The duct hangs under a dry cabinet's floor, leads its air past a cold sink and drains the condensate. Datum: duct centre, floor's underside; X right, Y back.

- Six floor bosses, 6.4 mm across and 7 mm long, at X -107, 14 and 107, Y ±37.5. They take 2.9 mm screws.
- A 6 mm foam gasket against the floor, squeezed about a third.
- Air holes at X ±66, Y -11, each field 55 x 30 mm.
- It passes a deck opening of 236 x 92 mm.
- A 40 mm square cooling module sits through the rear wall at X -50, 54 mm down. M4 clamp screws pass 25 mm either side; leads run up 36.5 mm, 17 mm either side.
- The module's hot sink, 100 x 66 x 26 mm, lies against the rear wall's outside, centred on the module, its length along X.
- A 3.2 mm foam pad, squeezed to 2.2 mm between cold sink and rear wall, seals round the module.
- A cable grommet sits in a 9 mm hole in the rear wall at X 45, 38 mm down.
- Inside, the cold sink is 62 x 60 x 19 mm, its bottom 80 mm down.
- A 2 mm dividing plate at X 0.
- A 12 x 5 mm felt wick drains at X -50, Y 20, above a tray rim 114 mm down.
- Hung weight 0.4 kg; electrical parts nearby.
- One mould slide at most. 2,000 a year.

Duct, funnel, spout and fixings are one injection moulding with 2.5 mm walls, so water meets no joint on its way down to the wick. The module's opening, behind the cold sink, is sealed by the foam pad. The plastic is flame-retardant ABS V0, because of the electrical parts beside it.

The room inside is 196 x 52 mm at the top, wide enough for both air fields. Its floor falls 2° from both ends to a funnel that lies under the whole sink, with sides that slope at least 33° to the drain and front corners that slope 29.5°. The spout is 11.4 x 4.4 mm, so it grips the wick, and ends 7 mm above the tray's rim.

The 232 x 88 mm flange has six cups that land on the floor's bosses. They set the gasket at 4.1 mm, however hard the screws are driven.

All openings for module, leads, clamp screws and a cable grommet are in the rear wall, so one slide forms them. Ribs on the front and rear walls guide the dividing plate; the slot narrows to 2.3 mm at the bottom.

The part in build123d (millimetres):

```python
"""Duct. Its origin is the duct's centre at the flange's top, 4.08 mm below the floor's underside.

DECK_Z, FLOOR_Z, DUCT_Z, STACK_Z, GROMMET_Z, SUMP_Z and DRAIN_Z are heights above the bench;
DUCT_Y, SUMP_Y and DRAIN_Y are measured from the cabinet's front.
"""

from math import radians, tan
from build123d import *

DECK_Z = 132
WALL, DRAFT = 3, 0.5                    # the wall of the cabinet's end frames, which runs under the floor (the duct's wall is DUCT_T); draft in degrees
M3_CLEAR = 3.4
M4_CLEAR = 4.5
BOND = 1                                # with WALL, the height of the floor's underside above the deck
FLOOR_SET = WALL + BOND
FLOOR_Z = DECK_Z + FLOOR_SET
DUCT_Y, DUCT, DUCT_H, DUCT_T, DUCT_FLANGE, GUTTER = 112, (196, 52), 82, 2.5, 18, 2      # spills run down 2 degrees to the sump
DUCT_DRAFT = 1
SEAL_T = 6
DUCT_Z = FLOOR_Z - 0.68 * SEAL_T
BOSS_H = 7
CUP_D = 7.2
CUP_Z = FLOOR_Z - BOSS_H - DUCT_Z
CUP_X, CUP_Y = (-107, 14, 107), (-37.5, 37.5)           # a driver reaches them past the hot sink
CUPS = [(x, y) for x in CUP_X for y in CUP_Y]
STACK_X, STACK_Z = -50, 82
MODULE = 40
LEAD_X = 17
LEAD_Y = 36.5
CLAMP_X = 25
PLATE_T = 2
GROMMET_X = 45
GROMMET_Z = 98
GROMMET = (5, 9)
SUMP, SUMP_Y, SUMP_Z, DRAIN_Y, DRAIN_Z, SPOUT_L = (66, 22.5), 124.75, 54, 132, 36, 7
WICK_T = 5
WICK_W = 12


def grown(size, by):
    return size[0] + 2 * by, size[1] + 2 * by


class Drafted(BasePartObject):
    """A block that has its size at z0 and narrows toward z1, where ease rounds its edges."""

    def __init__(self, size, z0, z1, radius=0, angle=DRAFT, mode=Mode.ADD, ease=0):
        with BuildPart() as block:
            with BuildSketch(Plane.XY.offset(z0)):
                RectangleRounded(*size, radius) if radius else Rectangle(*size)
            extrude(amount=z1 - z0)
            draft(block.faces().sort_by(Axis.Z)[1:-1], Plane((0, 0, z0), z_dir=(0, 0, z1 - z0)), angle)
            if ease:
                fillet(block.faces().sort_by(Axis.Z)[-1 if z1 > z0 else 0].edges(), ease)
        super().__init__(block.part, mode=mode)


class Round(BasePartObject):
    """A cylinder from z0 to z1, or a cone that narrows toward z1."""

    def __init__(self, d, z0, z1, angle=0, mode=Mode.ADD):
        plane, height = Plane((0, 0, z0), z_dir=(0, 0, z1 - z0)), abs(z1 - z0)
        tip = d / 2 - height * tan(radians(angle))
        super().__init__(Solid.make_cone(d / 2, tip, height, plane) if angle else Solid.make_cylinder(d / 2, height, plane), mode=mode)


class Slab(BasePartObject):
    """A plain block from z0 to z1."""

    def __init__(self, size, z0, z1, radius=0, mode=Mode.ADD):
        with BuildPart() as slab:
            with BuildSketch(Plane.XY.offset(z0)):
                RectangleRounded(*size, radius) if radius else Rectangle(*size)
            extrude(amount=z1 - z0)
        super().__init__(slab.part, mode=mode)


DUCT_BACK = DUCT_Y + DUCT[1] / 2 + DUCT_T


def duct_body(inset):
    """The duct's outside, or its room with inset = DUCT_T; the bottom falls to the drain from both ends."""
    low, run = inset - DUCT_H, 2 * DUCT[0]
    rise = run * tan(radians(GUTTER))
    with BuildPart() as body:
        Drafted(grown(DUCT, DUCT_T - inset), 0, -DUCT_H, 7 - inset, DUCT_DRAFT)
        with BuildSketch(Plane.XZ):
            Polygon((STACK_X, low), (STACK_X + run, low + rise), (STACK_X + run, 0), (STACK_X - run, 0), (STACK_X - run, low + rise), align=None)
        extrude(amount=DUCT[1], both=True, mode=Mode.INTERSECT)
    return body.part


def sump(wall):
    """The funnel and spout under the cold sink: their room, or their outside with wall = DUCT_T."""
    drain, throat = grown((WICK_W, WICK_T), wall - 0.3), DRAIN_Z - DUCT_Z - wall / 2
    with BuildPart() as funnel:
        with BuildSketch(Plane.XY.offset(SUMP_Z - DUCT_Z - 0.8 * wall)), Locations((STACK_X, SUMP_Y - DUCT_Y)):
            Rectangle(*grown(SUMP, 0.8 * wall))
        with BuildSketch(Plane.XY.offset(throat)), Locations((STACK_X, DRAIN_Y - DUCT_Y)):
            Rectangle(*drain)
        loft()
        with Locations((STACK_X, DRAIN_Y - DUCT_Y)):
            Drafted(drain, throat, DRAIN_Z - SPOUT_L - DUCT_Z)
    return funnel.part


def duct_room():
    with BuildPart() as room:
        add([duct_body(DUCT_T), sump(0)])
        with GridLocations(PLATE_T + 3, DUCT[1], 2, 2):     # guides of the dividing plate
            Drafted((2.8, 9), -DUCT_H, 0, mode=Mode.SUBTRACT)
    return room.part


with BuildPart() as duct:
    add([duct_body(0), sump(DUCT_T)])
    Slab(grown(DUCT, DUCT_FLANGE), 0, -DUCT_T, 6)
    with Locations(CUPS):
        Round(CUP_D + 2 * DUCT_T, 0, CUP_Z - DUCT_T, 1)
        Round(CUP_D, 0, CUP_Z, 1, Mode.SUBTRACT)
        Round(M3_CLEAR, CUP_Z, CUP_Z - DUCT_T, mode=Mode.SUBTRACT)
    add(duct_room(), mode=Mode.SUBTRACT)
    with BuildSketch(Plane((STACK_X, DUCT_BACK - DUCT_Y + 1, STACK_Z - DUCT_Z), x_dir=(-1, 0, 0), z_dir=(0, 1, 0))):
        Rectangle(MODULE + 1, MODULE + 1)
        with GridLocations(2 * LEAD_X, 0, 2, 1):        # the module's leads are potted in these slots with silicone
            Rectangle(3, LEAD_Y + 2, align=(Align.CENTER, Align.MIN))
        with GridLocations(2 * CLAMP_X, 0, 2, 1):
            Circle(M4_CLEAR / 2)
        with Locations((STACK_X - GROMMET_X, GROMMET_Z - STACK_Z)):
            Circle(GROMMET[1] / 2)
    extrude(amount=-3 * DUCT_T, mode=Mode.SUBTRACT)

result = duct.part
```
